This is the front half of the case of a small tilting camera, hung under a quadcopter. Datum: the case's centre line, z = 0 on the joint with the back half, z forward.

- Back half: rim 38.6 x 38 mm, corners of 5.5 mm radius. The halves must not slip sideways.
- Camera board: 30 x 30 x 0.8 mm, front face at z = 6.3. It has 1.6 mm screw holes at (12.6, 12.6) and (−12.6, −12.6), and 1.4 mm locating holes at (−12.6, 12.6) and (12.6, −10.8).
- Two 1.4 x 6 mm screws come through the back half and the board, with tips at z = 10.5.
- Lens: 6.5 mm across to z = 16.6, then 3.3 mm to z = 17.7.
- Pivot: a fixed 9 mm journal enters the side at x = −19.3, centred on the joint, with two opposite stop lugs of 7.5 mm radius, each 24° wide. With the camera level they stand at 45° to the joint, one of them up and forward; the camera tilts down from there by 90°. Inside, a foam friction washer 22 mm across presses on the wall round the hole.
- Three 1 mm wires leave at the top.
- The floor is 33.5 mm from the pivot's axis at every tilt.
- Load: a 10 N push. 50,000 a year.

The board, the lens and the pivot all have to line up in this half, so it carries the seats for all three. It is moulded PP with a wall of about 0.7 mm, drawn straight forward. Two rings are about twice as thick: the bezel's foot, up to 1.4 mm, and the step round the lens, 1.55 mm. They cool last and may show sink marks; if they do, core them out from behind.

Two 3 mm bosses end at z = 6.3 and take the screws, which clamp the board against them. Two pins enter the locating holes; one hole is out of square, so the board can't go in turned round.

A stepped bezel protects the lens and stands 10.5 mm out from the face. Its rim passes 28.3 mm from the pivot's axis, which leaves 5 mm to the floor at the worst tilt. A 3.6 mm hole lets the lens look out.

The journal's hole is split by the joint, so the case closes round the pivot and needs no slide. Notches beside the hole let the stop lugs swing.

Five ribs reach 1.5 mm into the back half and keep the rims in line at the top, the bottom and the side away from the pivot. The pivot's side has none, so only the screws, with 0.1 mm of play in their 1.6 mm holes, keep the back half from slipping away from the pivot. A notch in the top edge lets the wires out.

The model, in CadQuery:

```python
"""Camera front. The case's centre line lies at x = CASE_X, 4.5 mm from the program's origin; y and z are as in the brief."""

from math import cos, radians, sin, tan
import cadquery as cq

WALL = 0.7
RIB = 0.7
GAP = 0.1  # between mouldings that lie in each other
TAB_DEPTH = 1.7
TAB_LEAD_IN = 0.8
PILOT_D = 1.1
BOSS_D = 3
CASE_X, CASE_W, CASE_H, CASE_HALF, CASE_CORNER_R, CASE_EDGE_R, CASE_DRAFT = 4.5, 38.6, 38, 13.5, 5.5, 1, 0.7
BEZEL_RINGS, RING_STEP, RING_DROP = 6, 0.48, 0.45
BEZEL = [(16.3, 0), (16.2, 3), (15.5, 3), (15, 10.5), (12.7, 10.5), (12.6, 9.3),
         *[(11.2 - k * RING_STEP - 0.1 * foot, 9.3 - (k + foot) * RING_DROP) for k in range(BEZEL_RINGS) for foot in (0, 1)],
         (6, 6.6), (5.9, 5.8), (4.5, 5.8), (4.4, 5), (3, 5), (2.9, 4.2), (0, 4.2)]  # radius, height over the face
BEZEL_INSIDE = [(15.1, 0), (14.25, 9.75), (13.5, 9.75), (13.35, 8.55), (11.8, 8.55), (8.9, 5.85), (6.7, 5.85), (6.6, 5.05),
                (5.2, 5.05), (5.1, 3.45), (0, 3.45)]
LENS_D, MODULE_BOARD, MODULE_Z, CASE_SCREW, CASE_TAB_RISE = 3.6, (30, 30, 0.8), 5.5, 12.6, 1.5
LEAD_NOTCH = (3.8, 1.4)
LEAD_NOTCH_X = 12.5
JOURNAL_D = 9
LUG_ANGLE = 24
LUG_R = 7.5
TILT_RANGE = 90
CASE_SIDE = CASE_X - CASE_W / 2
CASE_SCREWS = [(CASE_X + CASE_SCREW, CASE_SCREW), (CASE_X - CASE_SCREW, -CASE_SCREW)]
MODULE_PINS, MODULE_PIN_D = [(CASE_X - CASE_SCREW, CASE_SCREW), (CASE_X + CASE_SCREW, -10.8)], 1.2  # one is offset, as a key


def posts(points, d, root, end, draft):
    """Round bosses or core pins, d across at their end and wider at their root."""
    height = abs(end - root)
    post = cq.Solid.makeCone(d / 2 + height * tan(radians(draft)), d / 2, height,
                             cq.Vector(0, 0, root), cq.Vector(0, 0, end - root))
    return cq.Workplane("XY").pushPoints(points).eachpoint(lambda loc: post.moved(loc))


def rib(width, length, root, end, draft=0.6):
    """A rib on the z axis, width by length at its end and wider at its root."""
    more = 2 * abs(end - root) * tan(radians(draft))
    return (
        cq.Workplane("XY", origin=(0, 0, root))
        .rect(width + more, length + more)
        .extrude(end - root, taper=draft)
    )


def tongue(depth, rise):
    """The tip of a rib, which stands over a rim at x = 0 and slopes back to lead the other half in."""
    return (
        cq.Workplane("XZ")
        .polyline([(-depth, 0), (-GAP, 0), (-1.5 * GAP, -rise / 3), (-GAP - TAB_LEAD_IN, -rise), (-depth, -rise)])
        .close()
        .extrude(RIB / 2, both=True)
    )


def turned(points):
    """A solid of revolution on the face of the case, from its half section."""
    return (
        cq.Workplane("XZ", origin=(CASE_X, 0, CASE_HALF))
        .polyline(points)
        .close()
        .revolve(360, (0, 0, 0), (0, 1, 0))
    )


def case_half(inset):
    """The box of the front half."""
    return (
        cq.Workplane("XY", origin=(CASE_X, 0, 0))
        .sketch()
        .rect(CASE_W - 2 * inset, CASE_H - 2 * inset)
        .vertices()
        .fillet(CASE_CORNER_R - inset)
        .finalize()
        .extrude(CASE_HALF - inset, taper=CASE_DRAFT)
        .faces(">Z")
        .edges()
        .fillet(CASE_EDGE_R - inset)
    )


def pivot_hole():
    """The bearing in the case's side, with the notches in which the two stop lugs swing."""
    r, lug_r = JOURNAL_D / 2 + GAP, LUG_R + 2 * GAP
    angle = radians((TILT_RANGE + LUG_ANGLE) / 2)
    c, s = cos(angle), sin(angle)
    return (
        cq.Workplane("YZ", origin=(CASE_SIDE - 1, 0, 0))
        .moveTo(lug_r * c, -lug_r * s)
        .threePointArc((lug_r, 0), (lug_r * c, lug_r * s))
        .lineTo(r * c, r * s)
        .threePointArc((0, r), (-r * c, r * s))
        .lineTo(-lug_r * c, lug_r * s)
        .threePointArc((-lug_r, 0), (-lug_r * c, -lug_r * s))
        .lineTo(-r * c, -r * s)
        .threePointArc((0, -r), (r * c, -r * s))
        .close()
        .extrude(1.5 + WALL)
    )


def front_room():
    return case_half(WALL).union(turned([(0, -WALL), (BEZEL_INSIDE[0][0], -WALL), *BEZEL_INSIDE[1:]]))


def lead_notch():
    return rib(LEAD_NOTCH[0], 3, 0, LEAD_NOTCH[1], 3).translate((LEAD_NOTCH_X, CASE_H / 2, 0))


def make_camera_front():
    """The square face with its stepped bezel, posts and pins for the module, and ribs that locate the back."""
    part = case_half(0).union(turned([(0, 0), *BEZEL])).cut(front_room())

    board_top = MODULE_Z + MODULE_BOARD[2]
    pilots = (
        cq.Workplane("XY", origin=(0, 0, MODULE_Z))
        .pushPoints(CASE_SCREWS)
        .circle(PILOT_D / 2)
        .extrude(CASE_HALF - 1 - MODULE_Z)
    )
    part = part.union(posts(CASE_SCREWS, BOSS_D, CASE_HALF - WALL, board_top, 0.6)).cut(pilots)
    part = part.union(posts(MODULE_PINS, MODULE_PIN_D + 0.6, CASE_HALF - WALL, board_top, 0.6))
    part = part.union(posts(MODULE_PINS, MODULE_PIN_D - 0.4, board_top, MODULE_Z - 0.8, 8))

    tab = rib(1.9, RIB, CASE_HALF - WALL, 0).translate((-0.75, 0, 0)).union(tongue(TAB_DEPTH, CASE_TAB_RISE))
    for x in (-5, 5):
        for y in (1, -1):
            part = part.union(
                tab.rotate((0, 0, 0), (0, 0, 1), 90 * y).translate((CASE_X + x, y * (CASE_H / 2 - WALL), 0))
            )
    part = part.union(tab.translate((CASE_X + CASE_W / 2 - WALL, 0, 0)))

    lens = cq.Workplane("XY", origin=(CASE_X, 0, CASE_HALF)).circle(LENS_D / 2).extrude(6)
    return part.cut(lens).cut(pivot_hole()).cut(lead_notch())


result = make_camera_front()
```
